Glass bottles, 35 mm across, are pushed by hand out of a 288 mm wide tray onto a turning table of 430 mm, and must not fall off its edge or overhang it by more than 6 mm. Take the table's axis as origin, with the tray toward -y. On the -x side stand 10 mm stainless posts: three at x = -157, y = -180, -326 and -472, and five on a radius of 226 mm, at 76, 106, 144, 184 and 215 degrees from +x. This fence piece joins them all; they will be notched to suit it and welded on. A fixed guide takes over at 57 degrees. Two are used, 16 and 42 mm above the table, so 120 a year. A hand may push with 30 N. Spills are wiped off daily.

A round rod touches a bottle at one small spot, collects no spills and welds easily to a post, so this is 6 mm 304 rod, bent in one plane.

It runs straight along the tray at x = -153, which leaves its face 6 mm outside the tray's edge. A 25 mm bend then turns it outward, and an arc of 222 mm radius follows the table for 163 degrees. All three meet in tangents, so no bottle catches. The arc's face lies at 219 mm, so a bottle overhangs the 215 mm table by 4 mm at most.

The arc ends at 61 degrees, 15 mm short of the guide, a gap that no bottle enters. That free end reaches 58 mm past its last post. With 30 N on its tip the stress is 30 x 58 / 21.2 = 82 MPa, against a yield of about 205. Between posts, at most 155 mm apart, it is lower.

Both ends are cut square, where hands push bottles and wipe off spills. Left sharp, they could cut a hand, so their edges are broken by 0.3 mm before the rod is welded on.

The part in FreeCAD (millimetres):

```python
"""Back rail."""

import math

import FreeCAD as App
import Part
from FreeCAD import Vector

EDGE_BREAK = 0.3  # cut edges that a hand meets are broken by so much
INFEED_TURN = -24
INFEED_FAR = 482
RAIL_D = 6
RAIL_R = 222
RAIL_SIDE = 153
RAIL_BEND = 25
BACK_RAIL_START = 37


def arc(centre, radius, start_angle, end_angle):
    angles = (start_angle, (start_angle + end_angle) / 2, end_angle)
    points = [
        centre + Vector(radius * math.cos(math.radians(a)), radius * math.sin(math.radians(a)), 0)
        for a in angles
    ]
    return Part.Arc(*points).toShape()


def table_rail_path(end_angle):
    """Up one side of the infeed tray and on round the turntable, to end_angle. That counts from the machine's x axis, which lies at 24 degrees here, so 37 is the brief's 61."""
    turn = math.degrees(math.asin((RAIL_SIDE + RAIL_BEND) / (RAIL_R + RAIL_BEND)))
    mouth = (RAIL_R + RAIL_BEND) * math.cos(math.radians(turn))
    straight = Part.LineSegment(Vector(-RAIL_SIDE, -INFEED_FAR, 0), Vector(-RAIL_SIDE, -mouth, 0)).toShape()
    flare = arc(Vector(-RAIL_SIDE - RAIL_BEND, -mouth, 0), RAIL_BEND, 0, 90 - turn)
    ring = arc(Vector(0, 0, 0), RAIL_R, 270 - turn, end_angle - INFEED_TURN)
    return Part.Wire([straight, flare, ring])


def rail(path):
    profile = Part.Circle(Vector(-RAIL_SIDE, -INFEED_FAR, 0), Vector(0, 1, 0), RAIL_D / 2).toShape()
    rod = path.makePipeShell([Part.Wire([profile])], True, False)
    ends = [f for f in rod.Faces if isinstance(f.Surface, Part.Plane)]
    return rod.makeChamfer(EDGE_BREAK, [end.Edges[0] for end in ends])


result = rail(table_rail_path(BACK_RAIL_START))
Part.show(result)
```
